A mobile robot needs a block at each side to hold its wheel axle, hang from the deck and carry a battery shelf; that makes 200 a year. Sizes are in mm from the axle: x along the robot, y up, z outward from the block's inner face.

- **Bearing:** R8, 28.575 x 7.94, outer face at z = 19, carrying 336 N.
- **Deck:** at y = 25.4, with 1/4-20 screws at x = ±25.4, z = 9.5.
- **Shelf:** at y = -41.3, with the same screws at x = ±19.
- **Gearmotor:** stalls at 9.6 N·m. It hangs inboard on three 9.54 spacers with M5 cap screws, at (±39.5, -25) and (-39.5, 15). The other side's motor is its mirror image.
- **Encoder board:** 50.8 wide, underside at y = 20.4, from z = -16.5 to 10, its two outer corners cut off by 8.5 at 45°, with #4-40 screws at x = ±12.7, z = 5.3.

Bearing, motor and deck must stay aligned, so one piece of 6061 aluminium is milled with all their seats. At 200 a year a casting would still need most of this machining.

The bearing seat is bored to 28.565 mm, a 0.01 mm press fit, against a lip with a 24 mm opening. Threads at x = ±17.5 take screws whose washers overlap the outer ring.

Four motor holes instead of three let the same block serve both sides. Inside, 9.5 mm seats 5 mm deep grip the spacers. Outside, counterbores 5.5 mm deep sink the M5 heads.

A 5 mm recess in the top keeps the encoder board and its screw heads below the deck. Its slanted corners leave about 1.9 mm of wall to the deck screws' holes. The block is 94 mm long at the top and narrows to 66 mm at the shelf.

CAD program (CadQuery, mm):

```python
"""Bearing block."""

import cadquery as cq

UNC_QUARTER = (6.35, 1.27)
UNC_4 = (2.85, 0.635)
CLEAR_M5 = 5.5
LEAD_IN, EDGE = 0.5, 0.3
BLOCK_T = 19
BLOCK_L = 94
BLOCK_H = 66.7
BLOCK_TOP = 25.4
BLOCK_BOTTOM = BLOCK_TOP - BLOCK_H
BLOCK_FOOT_L, BLOCK_KNEE, BLOCK_CORNER = 66, -30, 3
DECK_SCREW_PITCH = 50.8
SHELF_SCREW_PITCH = 38
BLOCK_HOLE_L = 15
BEARING_D = 28.575
BEARING_W = 7.94
BEARING_LIP_D = 24
BEARING_SEAT_D = round(BEARING_D - 0.01, 3)  # M7
KEEPER_AT = [(-17.5, 0), (17.5, 0)]  # washers over the outer ring
SMALL_HOLE_L = 8.5
MOTOR_X, MOTOR_LOW, MOTOR_HIGH = 39.5, -25, 15
MOTOR_LUGS = [(-MOTOR_X, MOTOR_LOW), (MOTOR_X, MOTOR_LOW), (-MOTOR_X, MOTOR_HIGH)]
MOTOR_HOLES = [*MOTOR_LUGS, (MOTOR_X, MOTOR_HIGH)]  # one block serves both sides
MOTOR_BORE_D, MOTOR_BORE_L = 9.5, 5.5
SPACER_SEAT_D = 9.5
SPACER_SEAT_L = 5
ENCODER_W, ENCODER_IN, ENCODER_OUT, ENCODER_RECESS = 50.8, -16.5, 10, 5  # in and out: z from the block's inner face
ENCODER_HOLES = [(5.3, -12.7), (5.3, 12.7)]


def block_outline():
    half = [(BLOCK_FOOT_L / 2, BLOCK_BOTTOM), (BLOCK_L / 2, BLOCK_KNEE), (BLOCK_L / 2, BLOCK_TOP)]
    points = [*half, *[(-x, y) for x, y in half[::-1]], half[0]]
    return cq.Sketch().polygon(points).vertices().fillet(BLOCK_CORNER).reset()


def encoder_outline(margin=0, corner=1):
    half = [(ENCODER_IN, -ENCODER_W / 2 - margin), (1.5 + margin, -ENCODER_W / 2 - margin), (ENCODER_OUT + margin, -ENCODER_W / 2 + 8.5 - margin)]
    points = [*half, *[(x, -y) for x, y in half[::-1]], half[0]]
    return cq.Sketch().polygon(points).vertices().fillet(corner).reset()


def encoder_recess():
    return encoder_outline(0.4, 3.5)


top = cq.Workplane(cq.Plane((0, BLOCK_TOP, 0), xDir=(0, 0, 1), normal=(0, 1, 0)))
bottom = cq.Workplane(cq.Plane((0, BLOCK_BOTTOM, 0), xDir=(0, 0, 1), normal=(0, -1, 0)))
outer = cq.Workplane("XY", origin=(0, 0, BLOCK_T))
inner = cq.Workplane(cq.Plane((0, 0, 0), xDir=(1, 0, 0), normal=(0, 0, -1)))

block = (
    cq.Workplane("XY")
    .placeSketch(block_outline())
    .extrude(BLOCK_T)
    .copyWorkplane(outer)
    .pushPoints([(0, 0)])
    .cboreHole(BEARING_LIP_D, BEARING_SEAT_D, BEARING_W)
)
block = (
    block.faces(">Z")
    .edges("%CIRCLE")
    .filter(lambda e: e.radius() > BEARING_LIP_D / 2)
    .chamfer(LEAD_IN)
)
block = (
    block.copyWorkplane(outer)
    .pushPoints(MOTOR_HOLES)
    .cboreHole(CLEAR_M5, MOTOR_BORE_D, MOTOR_BORE_L)
    .copyWorkplane(outer)
    .pushPoints(KEEPER_AT)
    .hole(UNC_4[0], SMALL_HOLE_L)
    .copyWorkplane(inner)
    .pushPoints([(x, -y) for x, y in MOTOR_HOLES])
    .cskHole(SPACER_SEAT_D, SPACER_SEAT_D + 2 * EDGE, 90, SPACER_SEAT_L)
)
block = (
    block.copyWorkplane(top)
    .placeSketch(encoder_recess())
    .cutBlind(-ENCODER_RECESS)
    .copyWorkplane(top.workplane(offset=-ENCODER_RECESS))
    .pushPoints(ENCODER_HOLES)
    .hole(UNC_4[0], SMALL_HOLE_L)
)
for side, pitch in ((top, DECK_SCREW_PITCH), (bottom, SHELF_SCREW_PITCH)):
    block = (
        block.copyWorkplane(side)
        .pushPoints([(BLOCK_T / 2, -pitch / 2), (BLOCK_T / 2, pitch / 2)])
        .hole(UNC_QUARTER[0], BLOCK_HOLE_L)
    )

result = block
```
